Between a battery pack and the metal strap over it lies a pad, which presses the pack down and takes up its tolerance.

- Strap: flat underside 30 wide and 148 long between its bends.
- Pack: plastic top, 150 long under the strap.
- Gap when the strap is screwed down: 2 mm.
- Load: 68 N upward from the pack in transport jolts, spread over the pad.
- It must stay with the strap when the pack is changed.
- Damp, and warm in summer.
- 20 a year.

The pad must still press in a 2 mm gap when pack and strap vary a little. Foam 3 thick, squeezed by a third, does that. Closed cells keep it from soaking up damp.

It is bought as self-adhesive sheet and laser-cut, so it sticks to the strap and comes off with it. No die is needed.

The pad is as wide as the strap, 30, and 140 long. That ends it 4 short of each bend, so it lies on flat metal throughout, and 5 inside the pack's edges. Over 4,200 mm², 68 N is only 0.016 MPa. Corners of 2 give the adhesive no sharp tip to peel from.

CAD program (FreeCAD, mm):

```python
"""Strap pad."""

import FreeCAD as App
import Part
from FreeCAD import Vector

BATTERY = (260, 150, 75)
STRAP_W = 30
FOAM_T = 3


def oblong(w, h, t, radius):
    """A plate centred on the origin, with rounded corners."""
    plate = Part.makeBox(w, h, t, Vector(-w / 2, -h / 2, 0))
    corners = [
        e for e in plate.Edges
        if e.BoundBox.ZLength > t / 2
    ]
    return plate.makeFillet(radius, corners)


result = oblong(STRAP_W, BATTERY[1] - 10, FOAM_T, 2)
Part.show(result)
```
